- Turns the stroke of a gripper's piston rod into the swing of two jaws. 4,000 a year.
- Datum: centre of the underside, Z up; stroke 5.9 mm upward.
- Rod below: a tongue 4.5 mm wide and 1.4 mm high, with an M3 thread in it. An M3 button head screw, 5.7 mm across, comes from above.
- Each jaw has an arm 4 mm thick, ending in a radius of 2.75 mm round a hardened 3.01 x 8 mm pin across it. Relative to this part, the pins lie at X ±5.77, Z 9.67 with the jaws closed and at X ±3.21, Z 6.61 with them open.
- The jaws are fitted from above, pins already in place.
- Four posts with hollow corners, 17.81 mm across, can guide it. At the bottom of the stroke its lowest 4 mm sit in a 17 mm bore.
- Loads: 161 N from the rod; up to 178 N from one pin alone.
- Greased once for life.

The pin positions at both ends lie on a line at 50°, so two straight slots in a V do the job. They are open outward, which lets the jaws slide in with their pins, and run 0.8 mm past the pin's last place.

A single plate beside the arms would load the pins on one side. A fork with a 4.2 mm gap and two 3.3 mm cheeks loads them evenly. The pins press on narrow lines, so it is 420 stainless, hardened, with slots ground to 3.04 mm. Casting gives the outline, and the gap is milled before hardening.

One pin alone pushes the link sideways. Its corners, ground to 17.77 mm, pass that to the posts and spare the rod. The foot is only 12 mm wide and enters the bore; above it the link widens to 16 mm.

A keyway 4.6 mm wide and 1.2 mm deep fits the tongue. The screw head's seat is 2.4 mm above the underside, which keeps the head clear of the arms.

CAD program (CadQuery, mm):

```python
"""Slotted link."""

from math import cos, radians, sin
import cadquery as cq

LEAD_IN = 0.3
WAY_D = 17.8  # H8, between the posts, whose hollow corners guide the slotted link
PIN_D = 3
DRIVE_PIN_D = PIN_D + 0.01
SCREW_HOLE = 3.2
PIVOT_X, PIVOT_Z = 11, 59
JAW_T = 4
OPEN_ANGLE = 20  # outward from parallel: the open jaws include 40 degrees
OVERTRAVEL = 4.5  # inward from parallel, so that the work stops the jaws before the piston does
ARM_L = 9
SLOT_ANGLE = 50
ARM_ANGLE = SLOT_ANGLE  # the arm lies along its slot when the jaws are parallel, where the lever is longest
LEVER = ARM_L / cos(radians(SLOT_ANGLE))  # 14 mm: 1.3 N m opening and 1.1 N m closing at 6 bar, after friction
PARALLEL_STROKE = LEVER * sin(radians(OVERTRAVEL))
STROKE = PARALLEL_STROKE + LEVER * sin(radians(OPEN_ANGLE))  # 5.9 mm
LINK_Z = 42
LINK_W, LINK_T, LINK_H, LINK_FOOT_W = 16, 10.8, 13.5, 12
LINK_D = WAY_D - 0.03  # over the corners, which run between the posts
LINK_WAIST, LINK_HIP = 4.4, 5.4  # the foot dips into the cylinder's mouth; between these heights the link widens
LINK_R, PRONG_R = 0.8, 0.4
FORK_GAP, FORK_Z, FORK_R = JAW_T + 0.2, 3.4, 0.5
KEY_W, KEY_DEPTH = 4.6, 1.2  # across the underside, for the rod's tongue
SCREW_SEAT_D, SCREW_SEAT_Z = 6, 2.4
SLOT_W, SLOT_RUN_OUT = DRIVE_PIN_D + 0.03, 1.8
SLOT_SPARE = 0.8  # of ground flank, beyond the pin's last place


def polar(radius, angle):
    return cq.Vector(radius * cos(radians(angle)), radius * sin(radians(angle)))


def drive_pin_at(angle):
    """X and Z of the right jaw's drive pin, with the jaw opened by angle from parallel."""
    return cq.Vector(PIVOT_X, PIVOT_Z) + polar(ARM_L, 180 + ARM_ANGLE - angle)


SLOT_WAY = polar(1, SLOT_ANGLE)
SLOT_OUTER = drive_pin_at(-OVERTRAVEL) - cq.Vector(0, LINK_Z)  # the pin's place in the link, jaws closed
SLOT_INNER = drive_pin_at(OPEN_ANGLE) - cq.Vector(0, LINK_Z + STROKE) - SLOT_WAY * SLOT_SPARE


def fillet_corners(body, corners, radius):
    """Round the edges along Y that pass through the given corners of the outline."""
    edges = [
        body.edges("|Y").edges(cq.selectors.NearestToPointSelector((corner.x, 0, corner.y))).val()
        for corner in corners
    ]
    return body.newObject(edges).fillet(radius)


def link_blank(d=LINK_D):
    """The link before it is forked."""
    # Two slots in a V, open outward so that the jaws can be slid in with their pins
    across = polar(SLOT_W / 2, SLOT_ANGLE + 90)
    low, high = SLOT_INNER - across, SLOT_INNER + across
    prong = low + SLOT_WAY * ((LINK_W / 2 - low.x) / SLOT_WAY.x)
    horn = SLOT_OUTER + across + SLOT_WAY * SLOT_RUN_OUT
    top = horn + across * ((LINK_H - horn.y) / across.y)
    side = [cq.Vector(LINK_FOOT_W / 2, LINK_WAIST), cq.Vector(LINK_W / 2, LINK_HIP)]
    half = (
        cq.Workplane("XZ")
        .polyline([(0, 0), (LINK_FOOT_W / 2, 0), *side, prong, low])
        .threePointArc(SLOT_INNER - SLOT_WAY * (SLOT_W / 2), high)
        .polyline([horn, top, (0, LINK_H)], includeCurrent=True)
        .close()
        .extrude(LINK_T / 2, both=True)
    )
    half = fillet_corners(half, [*side, horn, top], LINK_R)
    half = fillet_corners(half, [prong], PRONG_R)
    return half.mirror("YZ", union=True).intersect(cq.Workplane("XY").circle(d / 2).extrude(LINK_H))


# Keyway for the rod's tongue
link = (
    link_blank()
    .cut(cq.Workplane("XY").box(KEY_W, LINK_T, KEY_DEPTH, centered=(True, True, False)))
    .edges("|Y")
    .edges(cq.selectors.BoxSelector((-KEY_W, -1, -0.1), (KEY_W, 1, 0.1)))
    .chamfer(LEAD_IN)
)

# The screw's head lies below the jaws' arms
link = (
    link.faces(">Z")
    .workplane(origin=(0, 0, LINK_H))
    .pushPoints([(0, 0)])
    .cskHole(SCREW_SEAT_D, SCREW_SEAT_D + 2 * LEAD_IN, 90, depth=LINK_H - SCREW_SEAT_Z)
    .pushPoints([(0, 0)])
    .hole(SCREW_HOLE)
)

# Gap for the arms
half = [(FORK_GAP / 2, FORK_Z), (FORK_GAP / 2, LINK_H - LEAD_IN), (FORK_GAP / 2 + LEAD_IN, LINK_H)]
gap = (
    cq.Workplane("YZ")
    .polyline([*half, *[(-y, z) for y, z in reversed(half)]])
    .close()
    .extrude(LINK_W, both=True)
    .faces("<Z")
    .edges("|X")
    .fillet(FORK_R)
)

result = link.cut(gap)
```
